The front cover of a child's wheelchair is a thin formed ABS shell, and nothing may show on its outside. Design the part that ties its lower end to the chassis, 150 a year.

Datum: floor under the drive axle's middle, y rearward, z up. The chassis offers a flat steel tongue, 2 mm thick, its top at z 72, 60 mm wide and ending at y -80, with 4 mm holes at x ±18, y -70 that are reached from below. The shell's inside face is at about y -100 at z 75, -102 at z 88 and -107 from z 98 to 125, and nearly straight across for 30 mm to each side. The shell ends at z 75. Technicians take it off for every repair. Children kick it: allow 100 N on the nose.

The shell can't take screws from outside, so this part is glued into it for good and screwed to the tongue from below. Its front has to copy the shell's inner face, crease included. Printing it in PA12 gives that shape directly, without a tool.

The bonded face is 56 mm wide and 48 mm high, some 2,700 mm², so a 100 N kick means little to the adhesive. It starts at z 77, 2 mm above the shell's edge. The sole rests on the tongue's last 18 mm.

Between sole and face stand two sloping ribs, 10 mm wide, with the rest hollowed out above a floor that is 8 mm thick over the tongue and thins to 3 mm toward the face. Each rib sits over a screw, and has a 2.8 mm pilot hole, 14 mm deep, for a 3.5 x 13 tapping screw. Through the 2 mm tongue the screw bites 11 mm, enough to be undone and refitted at repairs.

CAD program (CadQuery, mm):

```python
"""Shell foot."""

import math
import cadquery as cq

PAN_Z, PAN_T = 64, 6
DECK_Z = PAN_Z + PAN_T
BRACKET_T = 2
SHELL_SCREWS = [(-18, -70), (18, -70)]
COVER_T = 2.5
SHELL_SKIRT = [(222, 70, 40), (221, 20, 40), (220, -20, 40), (219, -45, 40), (217, -60, 40), (214, -68, 40), (202, -72, 40), (104, -92, 40), (0, -98, 40)]
SHELL_RIM = [(207, 70, 254), (205.5, 20, 249), (204, -24, 236), (203, -60, 210), (203, -80, 163), (204, -78, 105), (196, -76, 60), (104, -95, 55), (0, -101, 55)]
SHELL_SHOULDER = [(188, 70, 263), (187, 20, 259), (187, -25, 246), (185, -63, 219), (181, -87, 172), (169, -92, 116), (142, -93, 78), (78, -101, 71), (0, -103, 71)]
BIB_FOOT = [(170, 70, 272), (170, 20, 267), (169, -25, 255), (166, -66, 226), (157, -92, 180), (136, -100, 128), (104, -102, 97), (55, -104, 88), (0, -105, 87)]
BIB_EDGE = [(162, 70, 279), (162, 20, 274), (161, -27, 261), (157, -69, 230), (147, -97, 184), (126, -105, 134), (97, -107, 106), (52, -109, 99), (0, -110, 98)]
BIB_MIDDLE = [(153, 70, 282), (150, 21, 277), (142, -22, 268), (133, -59, 248), (121, -87, 215), (103, -102, 179), (78, -107, 158), (42, -109, 152), (0, -110, 151)]
TOWER_FOOT = [(145, 70, 284), (138, 22, 279), (123, -18, 272), (109, -48, 260), (96, -73, 238), (80, -89, 218), (60, -96, 209), (32, -99, 206), (0, -100, 205)]
TOWER_CHIN = [(144, 70, 298), (137, 22, 296), (121, -18, 290), (105, -47, 279), (91, -66, 258), (75, -77, 238), (56, -82, 228), (30, -84, 225), (0, -85, 224)]
TOWER_PLAN = [(1, 0), (0.945, 0.32), (0.84, 0.59), (0.73, 0.78), (0.63, 0.89), (0.52, 0.955), (0.39, 0.985), (0.21, 0.997), (0, 1)]
TOWER_ROWS = [(340, 142, -79), (420, 139, -75), (500, 136, -70), (560, 132, -65), (600, 127, -59), (630, 121, -47), (652, 111, -28), (666, 95, -2), (673, 72, 26), (675, 46, 46)]  # height, half width, front
CROWN_DRAFT = 0.05


def stations(rows, count):
    """Rows of places at even steps, on curves that pass through the given ones and never overshoot them."""
    flat = [[v for p in row for v in p] for row in rows]
    steps = [math.dist(a, b) for a, b in zip(flat, flat[1:])]
    rates = [[(v - u) / h for u, v in zip(a, b)] for a, b, h in zip(flat, flat[1:], steps)]
    slopes = [rates[0], *([2 * p * q / (p + q) if p * q > 0 else 0 for p, q in zip(a, b)] for a, b in zip(rates, rates[1:])), rates[-1]]
    out = []
    for i in range(count):
        s, k = i * sum(steps) / (count - 1), 0
        while k < len(steps) - 1 and s > steps[k]:
            s, k = s - steps[k], k + 1
        t, h = s / steps[k], steps[k]
        r = [(1 + 2 * t) * (1 - t) ** 2 * a + t * (1 - t) ** 2 * h * p + t * t * (3 - 2 * t) * b + t * t * (t - 1) * h * q for a, b, p, q in zip(flat[k], flat[k + 1], slopes[k], slopes[k + 1])]
        out.append([cq.Vector(*r[j:j + 3]) for j in range(0, len(r), 3)])
    return out


def inward(bands, wall):
    """The same bands of lines, moved in by wall; at a crease they meet in a mitre."""
    def normal(band, i, j):
        row, lo, hi = band[i], band[max(i - 1, 0)], band[min(i + 1, len(band) - 1)]
        return (row[min(j + 1, len(row) - 1)] - row[max(j - 1, 0)]).cross(hi[j] - lo[j]).normalized()

    ways = [[[normal(band, i, j) for j in range(len(row))] for i, row in enumerate(band)] for band in bands]
    for a, b in zip(ways, ways[1:]):
        a[-1] = b[0] = [(p + q) * (1 / (1 + p.dot(q))) for p, q in zip(a[-1], b[0])]
    return [[[p + n * wall for p, n in zip(row, way)] for row, way in zip(band, normals)] for band, normals in zip(bands, ways)]


def whole(half):
    return [*half, *((-x, y, z) for x, y, z in half[-2::-1])]


def line(points):
    return cq.Edge.makeSpline(points, parameters=list(range(len(points))))


def shell_body(wall=0.0):
    """The front shell as a solid that reaches past its trim lines; with wall, the room inside it."""
    back = SHELL_RIM[0][1]
    tower = [[(w * u, back + (front - back) * v, z - CROWN_DRAFT * (back - front) * v * min(1, max(0, z - 600) / 60)) for u, v in TOWER_PLAN] for z, w, front in TOWER_ROWS]
    runs = ([SHELL_RIM, SHELL_SHOULDER, BIB_FOOT], 5), ([BIB_FOOT, BIB_EDGE], 2), ([BIB_EDGE, BIB_MIDDLE, TOWER_FOOT], 9), ([TOWER_FOOT, TOWER_CHIN, *tower], 80)
    bands = inward([stations([whole(r) for r in rows], count) for rows, count in runs], wall)
    for row in (row for band in bands for row in band):
        row[0], row[-1] = cq.Vector(row[0].x, back, row[0].z), cq.Vector(row[-1].x, back, row[-1].z)
    crown = bands[-1][-1] = [cq.Vector(p.x, p.y, TOWER_ROWS[-1][0] - wall - CROWN_DRAFT * (back - p.y)) for p in bands[-1][-1]]
    skirt = [cq.Vector(*p) for p in whole(SHELL_SKIRT)]
    faces = [f for band in ([skirt, bands[0][0]], *bands) for f in cq.Solid.makeLoft([cq.Wire.assembleEdges([line(r)]) for r in band]).Faces()]
    faces += [cq.Face.makeFromWires(cq.Wire.assembleEdges([line(r), cq.Edge.makeLine(r[0], r[-1])])) for r in (skirt, crown)]
    open_side = [e for f in faces for e in f.Edges() if all(abs(e.positionAt(t).y - back) < 1e-3 for t in (0, 0.5, 1))]
    faces.append(cq.Face.makeFromWires(cq.Wire.assembleEdges(open_side)))
    return cq.Solid.makeSolid(cq.Shell.makeShell(faces))


foot = (
    cq.Workplane("YZ")
    .polyline([(-115, DECK_Z + BRACKET_T + 5), (-86, DECK_Z + BRACKET_T + 5), (-80, DECK_Z + BRACKET_T), (-62, DECK_Z + BRACKET_T), (-62, 90), (-95, 125), (-115, 125)])
    .close()
    .extrude(28, both=True)
    .intersect(cq.Workplane(obj=shell_body(COVER_T + 0.1)))
)
holes = (
    cq.Workplane("XY", origin=(0, 0, DECK_Z + BRACKET_T))
    .pushPoints(SHELL_SCREWS)
    .circle(2.8 / 2)
    .extrude(14)
)
foot = foot.cut(holes)
for x0, x1 in ((-13, 13), (-30, -23), (23, 30)):
    z0 = DECK_Z + BRACKET_T + 8
    foot = foot.cut(cq.Workplane("XY").box(x1 - x0, 35, 130 - z0, centered=False).translate((x0, -95, z0)))

result = foot
```
